A toy cat's head is swung by an acetal link that must move 3.5 mm each way; this part drives the link, and it stands still while the shaft inside it turns for walking. Measured outward from the toy's middle plane, the link lies from 13.7 to 16.3 mm and has a window 16.2 mm wide, an acetal coupling with a hexagonal hole 8.8 mm across flats slides between 3.5 and 6.9 mm, and the coupling's spring (10.6 mm inside, 11.8 outside) needs a seat at 12 mm. A springy pawl from 11.7 to 13.3 mm presses inward at about 7 mm radius and has to stop backward rotation. The acetal sleeve inside tapers from 6.46 mm at 2.5 mm to 6.76 at the gearbox wall, which is at 17 mm; the link pushes back with up to 19 N, the coupling can bring 0.3 N m at 54 rpm, and 100,000 are needed yearly.

Coupling seat, ratchet and cam always turn together, so they are one moulding. PA6 is chosen because the link, the coupling and the sleeve are acetal, and the two plastics run well on each other.

- **Cam:** 16 mm across, set 3.5 mm off the axis, for the stroke asked. At 19 N the throw needs at most 19 x 3.5 = 67 mN m. Friction, at a coefficient of 0.2 on the rim (8 mm radius) and in the bore (3.5 mm), adds 19 x 0.2 x 11.5 = 44 mN m, which makes about 110 of the 300 mN m that the coupling can bring. About 1 mm of wall remains on its thin side, and a blind hole lightens the thick side.
- **Ratchet:** the 1.4 mm flange that seats the spring has 12 saw teeth on its rim, between radii 7 and 7.7 mm. The pawl needs no wheel of its own.
- **Hexagon:** 8.7 mm across flats, narrowing to 8.5.
- **Bore:** tapered like the sleeve, with 0.2 mm of play. The hexagon's wall is 0.9 mm at its flats.

The gate sits in a flute 0.6 mm deep in the cam's rim, so its mark cannot rub in the link's window.

CAD program (FreeCAD, mm):

```python
"""Neck cam."""

import math
import FreeCAD as App
import Part
from FreeCAD import Vector


def sin(degrees):
    return math.sin(math.radians(degrees))


def cos(degrees):
    return math.cos(math.radians(degrees))


def toward(point, length, degrees):
    """The point that lies a length from another, at an angle."""
    return point[0] + length * cos(degrees), point[1] + length * sin(degrees)


def bearing(a, b):
    return math.degrees(math.atan2(b[1] - a[1], b[0] - a[0]))


PIVOT_Z = 88
SHOULDER = (-37, PIVOT_Z)
HIP = (62, PIVOT_Z)
HIP_LEVER = 16
LINK_SLOPE = math.degrees(math.asin(HIP_LEVER / (HIP[0] - SHOULDER[0])))
NECK_TILT = 20  # the neck leans forward
DRAFT = 0.6
LEAD = 0.3  # chamfers that lead pins and spigots in
PLAY = 0.2  # of moulded pieces that run in or on each other
SELECTOR_HALF = 2.5
COUPLING = (14.4, 2.4)
HEXAGON = 8.6  # across flats, where the couplings slide
FLANGE_Z = (12, 13.4)  # spring seats on the crank
SLEEVE = 6.8  # at its right end
NECK_THROW = 3.5
NECK_CAM = 16
GATE_FLUTE = (3, 0.6)  # in the cam's rim, where the gate's mark lies sunk: across, depth
RATCHET = (12, 7, 7.7)  # on the neck cam's flange: teeth, root and tip radius
PAWL = (1, 0.6, 4.4)  # thickness of its arm, how far it is bent at rest, width of its foot
PAWL_PEGS = [(-17.5, -7.5), (-23, -7.5)]  # from the crank, across and along the neck
CASE_IN = 17
ECCENTRIC_Z = (18.9, 20.3, 27.2)  # flange, cam, end


def post(at, d, z0, z1, draft=DRAFT, lead=0.0):
    """A round boss or hole, d across at z0, that narrows toward z1. lead: a chamfer at the boss's tip."""
    height = abs(z1 - z0)
    base = Vector(at[0], at[1], z0)
    axis = Vector(0, 0, (z1 - z0) / height)
    if not draft:
        return Part.makeCylinder(d / 2, height, base, axis)
    radius = lambda h: d / 2 - h * math.tan(math.radians(draft))
    flank = height - lead
    body = Part.makeCone(radius(0), radius(flank), flank, base, axis)
    if lead:
        body = body.fuse(Part.makeCone(radius(flank), radius(height) - lead, lead, base + axis * flank, axis))
    return body


def hexagon(across, z):
    corners = [toward(O, across / 2 / cos(30), 60 * k) for k in range(7)]
    return Part.makePolygon([Vector(x, y, z) for x, y in corners])


O = (0, 0)


def sleeve_at(z):
    """The crank sleeve's diameter."""
    return SLEEVE - 2 * (z + ECCENTRIC_Z[0]) * math.tan(math.radians(DRAFT))


def coupling_seat():
    """The hexagon that a coupling slides on, and the flange for its spring."""
    across = HEXAGON + 0.1
    end = SELECTOR_HALF + 0.1
    narrowed = across - 2 * (FLANGE_Z[0] - end) * math.tan(math.radians(DRAFT))
    seat = Part.makeLoft([hexagon(narrowed, end), hexagon(across, FLANGE_Z[0])], True, True)
    return seat.fuse(post(O, COUPLING[0] - 0.8, *FLANGE_Z, 0))


NECK_CAM_ANGLE = LINK_SLOPE - NECK_TILT - 90  # its throw points along the neck while its hexagon lies as the crank's
CAM_GATE = toward(toward(O, NECK_THROW, NECK_CAM_ANGLE), NECK_CAM / 2 - GATE_FLUTE[1], -90)
PAWL_RADIUS = RATCHET[1] + PAWL[0] / 2 - PAWL[1]
PAWL_ANGLE = bearing(O, PAWL_PEGS[0]) - math.degrees(math.acos(PAWL_RADIUS / math.dist(O, PAWL_PEGS[0])))  # where its tip lies on the ratchet

count, root, tip = RATCHET
first = LINK_SLOPE - NECK_TILT - PAWL_ANGLE + 2
teeth = [toward(O, r, first + 360 * k / count) for k in range(count) for r in (root, tip)]
outline = Part.makePolygon([Vector(x, y, FLANGE_Z[0]) for x, y in teeth + teeth[:1]])
ratchet = Part.Face(outline).extrude(Vector(0, 0, FLANGE_Z[1] - FLANGE_Z[0]))

part = coupling_seat().fuse(ratchet).removeSplitter()
part = part.fuse(post(toward(O, NECK_THROW, NECK_CAM_ANGLE), NECK_CAM, FLANGE_Z[1], CASE_IN - 0.2, lead=LEAD)).removeSplitter()
part = part.cut(post(toward(O, NECK_THROW + 4.1, NECK_CAM_ANGLE), 4.4, CASE_IN - 0.2, FLANGE_Z[1] + 1.2, 0))
part = part.cut(post(toward(CAM_GATE, GATE_FLUTE[0] / 2, -90), GATE_FLUTE[0], CASE_IN, FLANGE_Z[1]))
part = part.cut(post(O, sleeve_at(-CASE_IN) + PLAY, CASE_IN, SELECTOR_HALF))

result = part.removeSplitter()
Part.show(result)
```
